- This is the last link of a gripper finger. It carries a replaceable fingertip and hangs on two links that keep it upright while it pinches. When a part presses below the fingertip, the outer link folds out and the finger tilts inward.
- Datum: the outer link's pivot; x points outward, y toward the tip.
- Outer link at (0, 0), inner link at (−17.5, 6). Both have forks 11.2 mm wide and 5 mm pins. Two flanged plain bushes run on each pin, 6 mm outside, with flanges 10 mm across and 0.5 mm thick.
- Fingertip: its back lies in the plane x = −18, from y = 14.5 to 51.5. It is 22 mm wide and 6 mm thick, with M3 threads at y = 22.5 and 30.5. It must come off without touching its rubber face.
- Load: up to 310 N on the fingertip's far end, pushing outward; up to 940 N at the inner pivot.
- Dry, indoors. 8,000 a year.

The forks set the thickness: 10 mm, plus two 0.5 mm flanges, leaves 0.2 mm of end play. At the inner pivot 940 N presses the two bushes with about 19 MPa.

From the pivots a shank 7 mm deep rises behind the fingertip and ends at y = 36.5. The rest of the tip stands free, so the finger stays slim where it reaches round parts. Two countersunk M3 screws enter from the shank's back, so the tip comes off with its rubber on.

The radius at the foot of the shank's front is 2.5 mm. It ends at y = 14, 0.5 mm below the tip's lower edge, so the tip lies flat. A radius of 3.5 mm would end at y = 15, and the tip's edge would ride on it by 0.04 mm.

The lower screw hole is the weakest place. There 310 N at 29 mm makes 9 N m, and the section that hole and countersink leave bears about 200 MPa. That is too near the limit of 6061, so the finger is 7075-T6, with 8 mm of radius where the shank's back runs into the root.

The outline is flat, so it is milled from flat bar. The pivot holes are drilled in one clamping, since their spacing keeps the pads parallel, and reamed to size for the bushes' press fit.

The model, in FreeCAD:

```python
"""Finger. The outer link's pivot, OUTER_TIP, lies at (68, 111.5) here, not at the origin; x points outward, y toward the tip."""

import math
import FreeCAD as App
import Part
from FreeCAD import Vector

CLEARANCE = {2.5: 2.9, 3: 3.4, 4: 4.5, 5: 5.5, 6: 6.6, 8: 8.5}
COUNTERSINK = 2.24  # ISO 10642: head over thread diameter
KNUCKLE_PIVOT, LINK_PIVOT = (30.5, 68), (13, 74)
LINK = (37.5, 43.5)  # from pivot to pivot, fingers open
OUTER_TIP = (KNUCKLE_PIVOT[0] + LINK[0], KNUCKLE_PIVOT[1] + LINK[1])
INNER_TIP = (LINK_PIVOT[0] + LINK[0], LINK_PIVOT[1] + LINK[1])
TONGUE = 10
PIVOT_BUSH = 6
FINGERTIP_SCREWS, FINGER_BACK = (134, 142), 57
FINGER = [(44.6, 113.3, 5.5), (74, 103.2, 5.5), (74, 115, 5), (FINGER_BACK, 126, 8), (FINGER_BACK, 148, 2), (50, 148), (50, 123, 2.5), (44.6, 123, 1.5)]  # the 2.5 ends below the fingertip's lower edge, at y = 126


def outline(points):
    """A face in XY through corners (u, v). A third number rounds that corner."""
    corners = []
    for before, (u, v, *size), after in zip(points[-1:] + points[:-1], points, points[1:] + points[:1]):
        p = Vector(u, v, 0)
        if not size:
            corners.append([p])
            continue
        a = (Vector(before[0], before[1], 0) - p).normalize()
        b = (Vector(after[0], after[1], 0) - p).normalize()
        half = a.getAngle(b) / 2
        leg = size[0] / math.tan(half)
        middle = size[0] * (1 / math.sin(half) - 1)
        corners.append([p + a * leg, p + (a + b).normalize() * middle, p + b * leg])
    edges = []
    for here, there in zip(corners, corners[1:] + corners[:1]):
        if len(here) == 3:
            edges.append(Part.Arc(*here).toShape())
        if (there[0] - here[-1]).Length > 1e-6:
            edges.append(Part.LineSegment(here[-1], there[0]).toShape())
    return Part.Face(Part.Wire(edges))


def countersunk(d, depth):
    """The room of a countersunk clearance hole under z = 0."""
    head, hole = COUNTERSINK * d / 2, CLEARANCE[d] / 2
    shaft = Part.makeCylinder(hole, depth + hole - head, Vector(0, 0, -depth))
    cone = Part.makeCone(hole, head, head - hole, Vector(0, 0, hole - head))
    return shaft.multiFuse([cone, Part.makeCylinder(head, 0.3)])


FINGERTIP_SEATS = [App.Placement(Vector(FINGER_BACK, y, 0), App.Rotation(Vector(0, 1, 0), 90)) for y in FINGERTIP_SCREWS]  # from the finger's back, so a tip comes off with its pad

finger = outline(FINGER).translated(Vector(0, 0, -TONGUE / 2)).extrude(Vector(0, 0, TONGUE))
for x, y in (INNER_TIP, OUTER_TIP):
    finger = finger.cut(Part.makeCylinder(PIVOT_BUSH / 2, TONGUE + 2, Vector(x, y, -TONGUE / 2 - 1)))
for seat in FINGERTIP_SEATS:
    finger = finger.cut(countersunk(3, 12).transformed(seat.toMatrix()))

result = finger
Part.show(result)
```
